- Palm of a life-size poseable left hand: carries five digits and tilts on a stand. Indoors; 30 a year.
- Datum: wrist-pin centre; x to the thumb, y to the palm side, z up.
- Wrist: 7.8 mm pin along x through a block 44 wide, 28 deep, barrel R8.3. Side notches behind the pin (R8.3–12.8, 3.55 deep, level to 62° below) stop it 32° back; a front edge 5.8 up, 27° forward.
- Finger pins, x/z/splay: −30/78.5/−15°, −10/86.5/−5°, 10/88.5/4°, 30/84.5/12°. Travel −7° to 90°.
- Finger pins: 5.8 mm, 16.9 long, with a drilled flat foot at the +x end.
- Thumb pin: 5.8 mm dowel at 44.5/68, along (0.36, 0.92, −0.14). Straight thumb points along (0.80, −0.22, 0.56); travel −35° to 25°.
- Wrist and thumb pins: 60 and 15.7 mm long, each with a 1 mm teardrop head at one end, glued into its notch.
- Tongues: 9.6 wide, R7.25; stop grooves 4.6 wide, 1.3 off centre, bottom R4.8 (thumb R4.6). Shanks: 15.2 × 14.5.
- Load: 20 N, 99 mm from a finger pin or 91 mm from the thumb pin.

Five hinges at five angles and a wrist in one piece suit printing: PLA, solid, back up, with supports under the forks and the wrist's heels.

- **Slab:** 88 × 28 × 74 mm, with a pocket for each finger to fold into.
- **Finger forks:** cheeks 2.8 mm thick, 10.1 apart, leave 0.25 mm beside each tongue. A 4 mm rib on each slot's floor stops the finger 7° past straight; a ledge stops it at 90°.
- **Pin access:** neighbouring forks are only 4 to 6 mm apart, less than a pin's length. So each +x cheek is slotted from above, and its floor has a 1.7 mm pilot hole to screw the pin's foot down.
- **Thumb fork:** its slot is 10.7 mm wide, as one cheek prints on supports.
- **Wrist:** two 7.75 mm lugs stand 44.5 apart. A heel inside each takes the back stop: 3.7 N m at 11 mm is about 340 N, or 22 MPa over both.

CAD program (build123d, mm):

```python
"""Palm. Built round the middle of the wrist pin."""

import math
from typing import NamedTuple
from build123d import *

BLOCK_W, BARREL_R = 44, 8.3
LUGS_W, LUG_PAST = 60, 7.5  # over both lugs; their ends below the pin
HEEL_W, HEEL_R, HEEL_SPAN = 3.25, 12.5, 30
PALM_W, PALM_T, PALM_H, PALM_R = 88, 28, 74, 4.5
PALM_LIFT = 11.5  # its underside above the wrist pin
RECESS_W, RECESS_H, RECESS_DEPTH, RECESS_R = 21, 17, 7, 4
RECESS_PITCH_X, RECESS_PITCH_Z, RECESS_Z = 30, 25, 46
LINK_W, TONGUE_W = 15.2, 9.6
ROOT_T = 14.5
CHEEK_LAP = 0.8  # the square cheeks begin this far behind the slot's floor
MOUNT_T = 15.2  # the five forks on the palm, from back to palm side
PIN_BORE, ROOT_BORE, WRIST_BORE = 5, 6, 8  # in the digits, where they join the palm, in the wrist
PIN_PLAY, SEAT_PLAY = 0.2, 0.3  # on a pin's diameter: in a reamed bore, in a seat left as printed
SIDE_PLAY = 0.25  # on each side of a tongue
SWING_PLAY = 0.3  # round whatever swings past a wall
SLOT_W = TONGUE_W + 2 * SIDE_PLAY
MOUNT_W = LINK_W + 2 * SIDE_PLAY
CHEEK_T = (MOUNT_W - SLOT_W) / 2
POCKET_PLAY = 1  # round a digit where it lies in the palm
LEAD_IN, BORE_LEAD_IN = 0.5, 0.3  # on forks and lugs; on bores
RIB_SPAN, GROOVE_WALL = 50, 1.2
SPRING_BACK = 7
PIN_FLAT, KEY_L = 0.4, 1
SCREW_D = 2.2
PILOT_D = 1.7
PILOT_DEPTH = 6
SCREW_X = SLOT_W / 2 + SCREW_D
FOOT_R = 2.1
FOOT_Z = PIN_FLAT - (ROOT_BORE - PIN_PLAY) / 2
PIN_DRAW = CHEEK_T - BORE_LEAD_IN + SIDE_PLAY


class Brake(NamedTuple):
    """The O-ring of one kind of joint, and its gland."""
    inside: float
    cord: float
    gland: float
    depth: float  # of the gland's wall


# Slip torque at a friction of 0.6, and on a pin printed 0.25 under; then the most that the weight asks, with a 20 g load
ROOT_BRAKE = Brake(5.5, 2.5, 9.5, 2.6)  # 0.09 and 0.06 N m; 0.03 N m
DIGIT_BRAKE = Brake(4.6, 2, 7.8, 2)  # 0.046 and 0.026 N m; 0.013 N m


class Hinge(NamedTuple):
    """One kind of digit joint. Lengths run from the pin; angles from straight, toward the palm side."""
    floor: float  # back to the slot's floor
    past: float  # on to the cheeks' ends
    shoulder: float  # on to the next link's shoulders
    travel: tuple
    hub: float  # out to the bottom of the stop groove
    brake: Brake
    bore: float = PIN_BORE
    rib_end: float = 180 - SPRING_BACK
    overrun: float = 0  # how far the groove runs on where a ledge, not the rib, ends the bend
    slot: float = SLOT_W


KNUCKLE = Hinge(8.2, 5.5, 11.5, (-SPRING_BACK, 90), 4.8, ROOT_BRAKE, ROOT_BORE, overrun=5)
FINGER_CENTRE = Hinge(7.4, 4.5, 11, (-SPRING_BACK, 90), 4.2, DIGIT_BRAKE)
FINGER_END = Hinge(6.8, 4.5, 10, (-SPRING_BACK, 70), 4, DIGIT_BRAKE)
THUMB_ROOT = Hinge(8.2, 5.5, 10.5, (-35, 25), 4.6, ROOT_BRAKE, ROOT_BORE, rib_end=180 + RIB_SPAN / 2, slot=SLOT_W + 2 * SWING_PLAY)
THUMB_CENTRE = Hinge(7.4, 4, 9.5, (-SPRING_BACK, 70), 4.2, DIGIT_BRAKE)
THUMB_END = Hinge(6.8, 4, 9, (-SPRING_BACK, 70), 4, DIGIT_BRAKE)
FINGER_HINGES = (KNUCKLE, FINGER_CENTRE, FINGER_END)
THUMB_HINGES = (THUMB_ROOT, THUMB_CENTRE, THUMB_END)


class Digit(NamedTuple):
    mount: Location  # its first pin, from the middle of the wrist pin
    lengths: tuple  # pin to pin, pin to pin, pin to the centre of the tip
    pose: tuple  # how far each joint stands bent
    hinges: tuple = FINGER_HINGES


KNUCKLE_PITCH, SHORT_TIP, LONG_TIP = 20, 20.5, 23
THUMB_YAW, THUMB_LEAN, THUMB_ROLL = -15.5, 56, 80
LITTLE = Digit(Pos(-1.5 * KNUCKLE_PITCH, 0, 78.5) * Rot(Y=-15), (36.5, 21.5, SHORT_TIP), (18, 26, 12))
RING = Digit(Pos(-0.5 * KNUCKLE_PITCH, 0, 86.5) * Rot(Y=-5), (44.5, 27, LONG_TIP), (11, 22.5, 9))
MIDDLE = Digit(Pos(0.5 * KNUCKLE_PITCH, 0, 88.5) * Rot(Y=4), (47, 29, LONG_TIP), (9, 17.5, 7))
INDEX = Digit(Pos(1.5 * KNUCKLE_PITCH, 0, 84.5) * Rot(Y=12), (42.5, 24.5, SHORT_TIP), (11, 19, 7))
THUMB = Digit(Pos(44.5, 0, 68) * Rot(Z=THUMB_YAW) * Rot(Y=THUMB_LEAN) * Rot(Z=THUMB_ROLL), (36.5, 30, 24.5), (14, 12.5, 10), THUMB_HINGES)
FINGERS = (LITTLE, RING, MIDDLE, INDEX)
FORK_ROOT = 14  # how far the thumb's fork reaches back into the palm
STANDING = (Align.CENTER, Align.CENTER, Align.MIN)
HANGING = (Align.CENTER, Align.CENTER, Align.MAX)


def polar(radius, angle):
    """A point of a side profile (y, z), at an angle from straight ahead toward the palm side."""
    return radius * math.sin(math.radians(angle)), radius * math.cos(math.radians(angle))


def sector(inner, outer, start, end):
    """Part of a ring round a pin, as a side profile."""
    half = (start + end) / 2
    with BuildSketch(Plane.YZ) as profile:
        with BuildLine():
            ThreePointArc(polar(inner, start), polar(inner, half), polar(inner, end))
            Line(polar(inner, end), polar(outer, end))
            ThreePointArc(polar(outer, end), polar(outer, half), polar(outer, start))
            Line(polar(outer, start), polar(inner, start))
        make_face()
    return profile.sketch


def teardrop(radius, plane):
    """A circle with a point toward the back of the hand, which prints without support."""
    with BuildSketch(plane) as profile:
        with BuildLine():
            ThreePointArc(polar(radius, -45), (radius, 0), polar(radius, 225))
            Polyline(polar(radius, 225), (-radius * math.sqrt(2), 0), polar(radius, -45))
        make_face()
    return profile.sketch


def mirrored(half):
    """The corners of an outline that is symmetric about its sketch's upright axis, from those of one half."""
    return [*half, *[(-across, up) for across, up in reversed(half)]]


def eye(bore, width):
    """A round bore for a pin, with a lead-in at both ends."""
    radius, end = bore / 2, width / 2
    half = [(end, 0), (end, radius + BORE_LEAD_IN), (end - BORE_LEAD_IN, radius)]
    with BuildPart() as bored:
        with BuildSketch():
            Polygon(*mirrored(half), align=None)
        revolve(axis=Axis.X)
    return bored.part


def pin_seats(bore, width):
    """The bore through both cheeks. At each outer face it is a teardrop, the notch for a pin's head."""
    with BuildPart() as seats:
        add(eye(bore, width))
        for start in (-width / 2, width / 2 - KEY_L):
            extrude(teardrop(bore / 2, Plane.YZ.offset(start)), amount=KEY_L, dir=(1, 0, 0))
    return seats.part


def knuckle_seats():
    """A teardrop in the -x cheek. In the other, a slot that runs on outward as far as the pin is drawn back, and the screw's pilot hole."""
    radius, top, inner_face = (ROOT_BORE - PIN_PLAY + SEAT_PLAY) / 2, KNUCKLE.past, Plane.YZ.offset(-SLOT_W / 2)
    with BuildPart() as seats:
        mouth, seat = teardrop(radius + BORE_LEAD_IN, inner_face), teardrop(radius, inner_face.offset(-BORE_LEAD_IN))
        loft([mouth, seat], ruled=True)
        extrude(seat, amount=CHEEK_T - BORE_LEAD_IN, dir=(-1, 0, 0))
        with BuildSketch(Plane.YZ.offset(SLOT_W / 2)):
            Polygon(*mirrored([(radius, FOOT_Z), (radius, top - LEAD_IN), (radius + LEAD_IN, top)]), align=None)
        extrude(amount=CHEEK_T + PIN_DRAW + SIDE_PLAY)
        with Locations((SCREW_X + PIN_DRAW, 0, FOOT_Z)):
            Cylinder(FOOT_R + SIDE_PLAY, PALM_T, align=STANDING)
        with Locations((SCREW_X, 0, FOOT_Z)):
            Cylinder(PILOT_D / 2, PILOT_DEPTH, align=HANGING)
    return seats.part


def finger_pocket():
    """Room in the palm for a finger to fold: for its tongue between the cheeks, and for its shank above and in front of them."""
    back, front = -MOUNT_T / 2 - POCKET_PLAY, MOUNT_T / 2
    with BuildPart() as pocket:
        with Locations((0, back, -KNUCKLE.floor)):
            Box(SLOT_W, PALM_T, PALM_T, align=(Align.CENTER, Align.MIN, Align.MIN))
        with Locations((0, back, KNUCKLE.past), (0, front, -KNUCKLE.floor)):
            Box(LINK_W + 2 * POCKET_PLAY, PALM_T, PALM_T, align=(Align.CENTER, Align.MIN, Align.MIN))
    return pocket.part


def thumb_pocket():
    """Room in the palm for the thumb's tongue and, past the cheeks, for its shank, from one stop to the other."""
    hinge, radius = THUMB_ROOT, ROOT_T / 2 + POCKET_PLAY
    back, forward = hinge.travel
    lower, upper = Vector(-radius, -hinge.floor), Vector(*polar(radius, forward + 90))
    with BuildSketch(Plane.YZ) as swept:
        Polygon(lower, Vector(radius, -hinge.floor), upper, upper + Vector(*polar(PALM_T, forward)), lower + Vector(*polar(PALM_T, back)), align=None)
    with BuildPart() as pocket:
        extrude(swept.sketch, amount=LINK_W / 2 + POCKET_PLAY, both=True)
        split(bisect_by=Plane.XY.offset(hinge.past - LEAD_IN))
        extrude(swept.sketch, amount=hinge.slot / 2, both=True)
    return pocket.part


def slot(width, floor, past, depth):
    """The gap between two cheeks, flared at its mouth."""
    with BuildPart() as gap:
        with BuildSketch(Plane.XZ):
            Polygon(*mirrored([(width / 2, -floor), (width / 2, past - LEAD_IN), (width / 2 + LEAD_IN, past)]), align=None)
        extrude(amount=depth / 2, both=True)
    return gap.part


def stop_track(hinge, profile, play=0):
    """A side profile, drawn across the part of the tongue that the gland leaves free."""
    with BuildPart() as track:
        extrude(Pos(X=-hinge.brake.depth / 2) * profile, amount=(TONGUE_W - hinge.brake.depth) / 2 - GROOVE_WALL - play, both=True)
    return track.part


def fork(hinge, width, thickness, back):
    """Two square cheeks round a pin at the origin, on a block that reaches back, with the stop rib between them."""
    rib = sector(hinge.hub + SWING_PLAY, thickness, hinge.rib_end - RIB_SPAN, hinge.rib_end)
    with BuildPart() as gap:
        add(slot(hinge.slot, hinge.floor, hinge.past, thickness))
        add(stop_track(hinge, rib, SWING_PLAY), mode=Mode.SUBTRACT)
    with BuildPart() as cheeks:
        with Locations((0, 0, hinge.past)):
            Box(width, thickness, hinge.past + back, align=HANGING)
        add(gap.part, mode=Mode.SUBTRACT)
    return cheeks.part


def thumb_fork():
    with BuildPart() as mount:
        # It prints askew, so its corners are rounded for the nozzle
        with Locations((0, 0, THUMB_ROOT.past)):
            Box(MOUNT_W, MOUNT_T, THUMB_ROOT.past + FORK_ROOT, align=HANGING)
        fillet(mount.edges(), LEAD_IN)
        add(fork(THUMB_ROOT, MOUNT_W, MOUNT_T, FORK_ROOT), mode=Mode.INTERSECT)
    return mount.part


def heel():
    """Stands on the inner face of the +x lug, behind the pin and below it. It passes the barrel as the palm is lowered."""
    clear = BARREL_R + SWING_PLAY
    with BuildPart() as peg:
        extrude(Pos(X=BLOCK_W / 2 + SIDE_PLAY) * sector(clear, HEEL_R, -90 - HEEL_SPAN, -90), amount=HEEL_W, dir=(-1, 0, 0))
        split(bisect_by=Plane.XZ.offset(clear))
    return peg.part


with BuildPart() as palm:
    # Slab
    with BuildSketch(Plane.XY.offset(PALM_LIFT)):
        RectangleRounded(PALM_W, PALM_T, PALM_R)
    extrude(amount=PALM_H)
    # Four recesses in the back of the hand
    with BuildSketch(Plane.XZ.offset(PALM_T / 2)):
        with Locations((0, RECESS_Z)), GridLocations(RECESS_PITCH_X, RECESS_PITCH_Z, 2, 2):
            RectangleRounded(RECESS_W, RECESS_H, RECESS_R)
    extrude(amount=-RECESS_DEPTH, mode=Mode.SUBTRACT)
    # Wrist lugs
    with Locations((0, 0, PALM_LIFT)):
        Box(LUGS_W, PALM_T, PALM_LIFT + LUG_PAST, align=HANGING)
    add(slot(BLOCK_W + 2 * SIDE_PLAY, PALM_LIFT, LUG_PAST, PALM_T), rotation=(180, 0, 0), mode=Mode.SUBTRACT)
    add(pin_seats(WRIST_BORE, LUGS_W), mode=Mode.SUBTRACT)
    # Heels, which stop the hand as it leans back
    mirror(add(heel()), about=Plane.YZ)
    # Room for the thumb to swing
    with Locations(THUMB.mount):
        add(thumb_pocket(), mode=Mode.SUBTRACT)
    # Knuckles: pockets that are open to the top and to the palm side, forks, and the pins' seats
    with Locations(*[finger.mount for finger in FINGERS]):
        add(finger_pocket(), mode=Mode.SUBTRACT)
        add(fork(KNUCKLE, MOUNT_W, MOUNT_T, KNUCKLE.floor + CHEEK_LAP))
        add(knuckle_seats(), mode=Mode.SUBTRACT)
    # The index pin's slot runs out through the side, above the thumb
    with Locations(INDEX.mount * Pos(MOUNT_W / 2, 0, FOOT_Z)):
        Box(PALM_T, ROOT_BORE - PIN_PLAY + SEAT_PLAY, PALM_T, align=(Align.MIN, Align.CENTER, Align.MIN), mode=Mode.SUBTRACT)
    # The ledges on which the folded fingers stop
    with Locations(*[finger.mount * Pos(0, PALM_T / 2, -ROOT_T / 2) for finger in FINGERS]):
        Box(SLOT_W, PALM_T / 2 - KNUCKLE.shoulder, KNUCKLE.floor - ROOT_T / 2, align=(Align.CENTER, Align.MAX, Align.MAX))
    # Thumb fork
    with Locations(THUMB.mount):
        add(thumb_fork())
        add(pin_seats(ROOT_BORE, MOUNT_W), mode=Mode.SUBTRACT)
        # The palm stands behind the -x seat, which is therefore left as printed
        Cylinder((ROOT_BORE - PIN_PLAY + SEAT_PLAY) / 2, MOUNT_W / 2 + LEAD_IN, rotation=(0, -90, 0), align=STANDING, mode=Mode.SUBTRACT)

result = palm.part
```
